- Holds a small belt motor on the back of a robot's forearm ring and lets it shift to tension the belt.
- Datum: the roll axis, (x, y) in the plate's plane, y towards the motor.
- Motor: 38 square, 22 mm pilot 2.5 high, four M3 screws on a 43 circle at 45° through a 5 mm flange. Its axis is at (0, 27.4) and needs 1 mm of travel either way.
- Ring: flat back with M4 threads at (±27, 8) and (±25, −11).
- A cable sleeve, 20 mm across, runs along the roll axis and ends 2 mm short of the plate. Only its harness, about 10 mm thick, goes on through the plate and past the motor. The motor must come off sideways past the harness while that stays in place.
- Plate and motor pass through an 86 mm bore round the datum, widened above by a notch from x = −31 to 23.
- Belt pull 80 N at peak torque. Closed housing. 1,500 a year.

This is a flat piece with small forces, so I laser cut it from 3 mm S235, tap it and zinc plate it. Three millimetres covers the motor's 2.5 mm pilot and gives M3 six turns of thread.

A 24 mm slot runs from the roll axis out through the lower edge. The sleeve ends before it; the harness has about 7 mm of room on each side, and the plate can be drawn off past it. Above it the 22.4 mm pilot hole leaves a bridge of 4.2 mm.

Four upright slots, 4.5 mm wide with 2 mm between their end centres, give the 1 mm of travel each way. Even at 3 kN of preload, four M4 screws hold 4 × 3 × 0.15 = 1.8 kN by friction, far more than the belt's pull.

The lower part stays within 40 mm of the axis for the 86 mm bore. The neck round the motor is 40 mm wide and goes through the notch.

The model, in build123d:

```python
"""A4 motor plate."""

import math
from dataclasses import dataclass
from build123d import *

def circle(pcd, count, at=(0, 0), start=0):
    """Places on a bolt circle."""
    return [polar(pcd / 2, start + 360 * k / count, at) for k in range(count)]


def polar(radius, angle, at=(0, 0)):
    return at[0] + radius * math.cos(math.radians(angle)), at[1] + radius * math.sin(math.radians(angle))


def paired(*places):
    return [(way * u, v) for u, v in places for way in (1, -1)]


CENTRE = (0, 0)
PITCH = {2.5: 0.45, 3: 0.5, 4: 0.7, 5: 0.8, 6: 1.0, 8: 1.25, 10: 1.0, 12: 1.0, 16: 1.5}  # M10 and up: the fine threads of fittings and sockets
COARSE = {10: 1.5}
CLEAR = {3: 3.4, 4: 4.5, 5: 5.5, 6: 6.6, 8: 9, 10: 11}


@dataclass(frozen=True)
class Motor:
    square: float
    corners: float
    length: float
    ear: float
    pilot: float
    pcd: float
    screw: int
    shaft: int
    shaft_length: float
    key: tuple  # from and to, along the shaft
    pilot_length: float = 4.5


@dataclass(frozen=True)
class Pulley:
    teeth: int
    pitch: int
    bore: int
    width: float
    rim: float  # diameter of its one flange; a belt's two pulleys have theirs on opposite sides
    hub: float
    hub_length: float
    set_screw: tuple  # size and length

    @property
    def pitch_radius(self):
        return self.teeth * self.pitch / math.tau

    @property
    def radius(self):
        return round(self.pitch_radius - HTD[self.pitch][0], 2)

    @property
    def start(self):
        return self.hub_length + PULLEY_RIM

    @property
    def middle(self):
        return self.start + self.width / 2

    @property
    def length(self):
        return self.start + self.width


def belt_centres(length, a, b):
    free = length - math.pi * (a.pitch_radius + b.pitch_radius)
    return round((free + math.sqrt(free ** 2 - 8 * (a.pitch_radius - b.pitch_radius) ** 2)) / 4, 1)


SMALL_MOTOR = Motor(38, 49, 76, 5, 22, 43, 3, 8, 13, (5, 12), 2.5)
HTD = {3: (0.38, 0.91, 1.28, 1.2, 0.3), 5: (0.57, 1.56, 2.16, 1.7, 0.5)}
PULLEY_RIM = 1.5
PINION = Pulley(20, 3, 8, 7, 21.5, 13.5, 0.5, (3, 3))
A4_WHEEL = Pulley(36, 3, 26, 7, 37, 37, 0, (2.5, 2.5))
A4_BELT = 141
A4_SPAN = belt_centres(A4_BELT, PINION, A4_WHEEL)
MOTOR_PLATE, A4_PLATE_SCREWS, SLOT = 3, paired((27, 8), (25, -11)), 1
A4_PLATE_OUTLINE = ((-29, -23, 6), (29, -23, 6), (34, 21, 5), (20, 27, 3), (20, 46, 4), (-20, 46, 4), (-20, 27, 3), (-34, 21, 5))
A4_SLEEVE = 20


def way(side):
    return 1 if side[0] == "+" else -1


def spot(side, place, level):
    u, v = place
    return Vector({"X": (level, u, v), "Y": (u, level, v), "Z": (u, v, level)}[side[1]])


def corners(outline, inset=0.0):
    """Start, middle and end of each corner's arc, with the outline moved inward by inset."""
    found = []
    for k, (u, v, radius) in enumerate(outline):
        here = Vector(u, v)
        come, go = (here - Vector(*outline[k - 1][:2])).normalized(), (Vector(*outline[(k + 1) % len(outline)][:2]) - here).normalized()
        half = math.atan2(come.cross(go).Z, come.dot(go)) / 2
        inward = Vector(0, 0, 1).cross(come + go).normalized()
        here += inward * (inset / math.cos(half))
        radius = max(radius - inset * math.copysign(1, half), 1) if radius else 0
        leg, rise = radius * abs(math.tan(half)), math.copysign(radius * (1 / math.cos(half) - 1), half)
        found.append([(p.X, p.Y) for p in (here - come * leg, here + inward * rise, here + go * leg)])
    return found


def contour(side, outline, level, inset=0.0):
    arcs = [[spot(side, p, level) for p in arc] for arc in corners(outline, inset)]
    edges = []
    for arc, after in zip(arcs, arcs[1:] + arcs[:1]):
        if (arc[2] - arc[0]).length > 1e-6:
            edges.append(Edge.make_three_point_arc(*arc))
        if (after[0] - arc[2]).length > 1e-6:
            edges.append(Edge.make_line(arc[2], after[0]))
    return Wire(edges)


def slope(angle):
    return math.tan(math.radians(angle))


def spun(side, place, profile):
    """A profile of (radius, level) revolved about the axis through a place."""
    rim = Wire.make_polygon([spot(side, (place[0] + r, place[1]), level) for r, level in profile])
    return Solid.revolve(Face(rim), 360, Axis(spot(side, place, 0), spot(side, CENTRE, 1)))


@dataclass
class Holes:
    """Holes of one size. kind: drill, sink (flat bottom), tap or ream; a blind tapped or reamed hole is drilled deeper."""
    side: str
    places: list
    d: float
    top: float
    floor: float
    kind: str = "drill"
    blind: bool = False
    unreamed: float = 1
    coarse: bool = False

    @property
    def pitch(self):
        return (COARSE if self.coarse else PITCH)[self.d]

    @property
    def drill(self):
        return round(self.d - self.pitch + 0.01, 1) if self.kind == "tap" else round(self.d - 0.2, 1) if self.kind == "ream" else self.d

    @property
    def overrun(self):
        return self.blind * (2 * self.pitch if self.kind == "tap" else self.unreamed if self.kind == "ream" else 0)

    def solids(self):
        down, r = -way(self.side), self.d / 2
        profile = [(0, self.top), (r, self.top), (r, self.floor), (0, self.floor)]
        if self.blind:
            bottom = self.floor + down * self.overrun
            profile[3:] = [(self.drill / 2, self.floor), (self.drill / 2, bottom), (0, bottom + down * self.drill / 2 * slope(31))]
        return [spun(self.side, place, list(dict.fromkeys(profile))) for place in self.places]


def tapped(side, places, size, top, depth, blind=True):
    return Holes(side, places, size, top, top - way(side) * depth, "tap", blind)


def cut(*solids):
    add(list(solids), mode=Mode.SUBTRACT, clean=False)


def machine(features):
    for feature in features:
        cut(*feature.solids())


def plate_sketch(outline, inset=0.0):
    return Face(contour("+Z", outline, 0, inset))


def pierce(places, d):
    with Locations(*places):
        Circle(d / 2, mode=Mode.SUBTRACT)


def slots(places, size, angle=0):
    """Slots that let a motor shift to tension its belt."""
    with Locations(*places):
        SlotCenterToCenter(2 * SLOT, CLEAR[size], rotation=angle, mode=Mode.SUBTRACT)


def through(thickness, *groups):
    """Tapped holes through a plate: size and places."""
    return [tapped("+Z", places, size, thickness, thickness, False) for size, places in groups]


def motor_screws(motor, at=CENTRE):
    return circle(motor.pcd, 4, at, 45)


A4_MOTOR_PLATE_CUTS = through(MOTOR_PLATE, (SMALL_MOTOR.screw, motor_screws(SMALL_MOTOR, (0, A4_SPAN))))

with BuildPart() as plate:
    with BuildSketch():
        add(plate_sketch(A4_PLATE_OUTLINE))
        with Locations((0, -A4_SLEEVE)):  # open below, so that the motor comes off past the harness
            SlotCenterToCenter(2 * A4_SLEEVE, A4_SLEEVE + 4, rotation=90, mode=Mode.SUBTRACT)
        pierce([(0, A4_SPAN)], SMALL_MOTOR.pilot + 0.4)
        slots(A4_PLATE_SCREWS, 4, 90)
    extrude(amount=MOTOR_PLATE)
    machine(A4_MOTOR_PLATE_CUTS)

result = plate.part
```
